Three motor rings of a robotic eye turn on this fixed, hollow spindle. Positions run forward from the rear plate's front face. The plate has a seat at 0.6 and a 10 mm bore from there back to -2.4; three M2 screws enter from behind at radius 9.5 (30°, 150°, 270°), two at radius 7.8 (190°, 350°), and a 2.5 mm dowel is pressed in at radius 9.5, 90°. Six bearings of 8 mm bore, with hubs and spacers that must not turn, fill the length from 4.2 to 52, where an M8 x 0.5 nut clamps them with 1 N m. Encoder boards and a bracket sweep outside radius 13 up to 4.4, where the first ring starts. Motor leads, 1.3 thick, come in from below at 12.4, 28.6 and 44.8. Four more leads and their 5 x 1.5 plugs pass right through. A cap is clocked by two 2.8 wide lobes, above and below the axis, that reach back to 55.6. A hand may press down with 100 N at 58.6. The yearly need is 400.

Bearings fix the outside at 8 mm and the plugs fix the inside, so the wall is thin and the material has to carry it. I turn the spindle from stainless 420, 7.99 mm over the ground seats, with a 6 mm bore that passes a 5 x 1.5 plug. Aluminium would bend about three times as far.

A flat 3.65 from the axis keys hubs and spacers. Three 2 x 5 windows let the motor leads in, on the same side as the flat. The weakest section is at the first window: 100 x 47.7 = 4770 N mm over 26.6 mm³ is 180 MPa. The nut's pull of about 625 N adds some 30, and even the soft steel yields only at about 345.

The 24.4 mm flange is 3.1 thick for the M2 threads and stays 0.8 inside the sweeping boards. A 9 mm shoulder ahead of it carries the stack in line with the inner rings. The rear mouth is belled by 1 mm where the leads turn out, and a 3 mm slot across the tip takes the cap's lobes. The bore is reamed after the windows are milled, which clears their burrs from the bore but leaves the edges sharp. Each window's edges are therefore broken by 0.1 last of all, inside and out, so that they cut no lead.

CAD program (CadQuery, mm):

```python
"""Spindle."""

from math import cos, radians, sin
import cadquery as cq

LEAD_IN = 0.3
HUB_D = 24.4
HUB_T = 0.6
FLANGE_CIRCLE_R, BOARD_CIRCLE_R = 9.5, 7.8
SPINDLE_SCREW_ANGLES, BOARD_SCREW_ANGLES, DOWEL_ANGLE = (30, 150, 270), (190, 350), 90
DOWEL_D = 2.5
DOWEL_PRESS = 0.02
M2 = 2
RING_L = 15.2
RING_GAP = 1
FIRST_RING_Z = 4.4
RING_PITCH = RING_L + RING_GAP
RING_Z = [FIRST_RING_Z + k * RING_PITCH for k in range(3)]
BEARING_W = 3.5
SLEEVE_D, SLIP = 9, 0.03            # the shoulder that carries the inner rings, and the pilot's play in the plate's bore
RING_SHIM_T = 0.2
STATOR_HUB_Z = BEARING_W
NOTCH_W = 2
CAP_Z = RING_Z[2] + RING_PITCH
NUT_Z = CAP_Z - RING_GAP
SPINDLE_D, SPINDLE_BORE, SPINDLE_FLAT = 7.99, 6, 3.65
PILOT_D, PILOT_Z, BELL_MOUTH = 10, -2.2, 1
FLANGE_FRONT = 3.7
THREAD_START, THREAD_END = NUT_Z - 1, 55
SPINDLE_END, TIP_D, KEY_SLOT_W, KEY_SLOT_DEPTH = 56.4, 7.2, 3, 1.2   # the cap's lobes stand in the slot across the tip
WINDOW_L, WINDOW_Z = 5, 8           # for the motors' leads, from each ring's rear face
COLLAR_Z = FIRST_RING_Z - RING_SHIM_T
FLAT_START = FIRST_RING_Z + STATOR_HUB_Z - 1


def polar(r, angle):
    return r * cos(radians(angle)), r * sin(radians(angle))


SPINDLE_SCREWS = [polar(FLANGE_CIRCLE_R, angle) for angle in SPINDLE_SCREW_ANGLES]
BOARD_SCREWS = [polar(BOARD_CIRCLE_R, angle) for angle in BOARD_SCREW_ANGLES]
DOWEL_AT = polar(FLANGE_CIRCLE_R, DOWEL_ANGLE)


def section(*corners):
    """Half of a round piece's section, from (diameter, z) corners, ready to revolve about z."""
    return cq.Workplane("XZ").polyline([(d / 2, z) for d, z in corners]).close()


part = section((SPINDLE_BORE + 2 * BELL_MOUTH, PILOT_Z), (PILOT_D - SLIP - 2 * LEAD_IN, PILOT_Z), (PILOT_D - SLIP, PILOT_Z + LEAD_IN),
               (PILOT_D - SLIP, HUB_T), (HUB_D, HUB_T), (HUB_D, FLANGE_FRONT - LEAD_IN), (HUB_D - 2 * LEAD_IN, FLANGE_FRONT),
               (SLEEVE_D, FLANGE_FRONT), (SLEEVE_D, COLLAR_Z), (SPINDLE_D, COLLAR_Z), (SPINDLE_D, THREAD_START),
               (SPINDLE_D, THREAD_END), (TIP_D, THREAD_END + LEAD_IN), (TIP_D, SPINDLE_END),
               (SPINDLE_BORE + LEAD_IN, SPINDLE_END), (SPINDLE_BORE, SPINDLE_END - LEAD_IN / 2),
               (SPINDLE_BORE, PILOT_Z + BELL_MOUTH)).revolve(360, (0, 0), (0, 1))

# the flat that keys the stator hubs and the spacers
part = part.cut(cq.Workplane("XY", origin=(0, -SPINDLE_FLAT - 1, FLAT_START))
                .box(SPINDLE_D, 1, SPINDLE_END, centered=(True, False, False)))
part = part.cut(cq.Workplane("XY", origin=(0, 0, SPINDLE_END - KEY_SLOT_DEPTH))
                .box(KEY_SLOT_W, SLEEVE_D, KEY_SLOT_DEPTH, centered=(True, True, False)))
part = part.cut(cq.Workplane("XZ").pushPoints([(0, z + WINDOW_Z) for z in RING_Z])
                .slot2D(WINDOW_L, NOTCH_W, 90).extrude(SPINDLE_D))

flange = cq.Workplane("XY", origin=(0, 0, FLANGE_FRONT))
part = part.copyWorkplane(flange).pushPoints(SPINDLE_SCREWS + BOARD_SCREWS).hole(M2, FLANGE_FRONT)
part = part.copyWorkplane(flange).pushPoints([DOWEL_AT]).hole(DOWEL_D - DOWEL_PRESS, FLANGE_FRONT)    # the dowel is pressed in

result = part
```
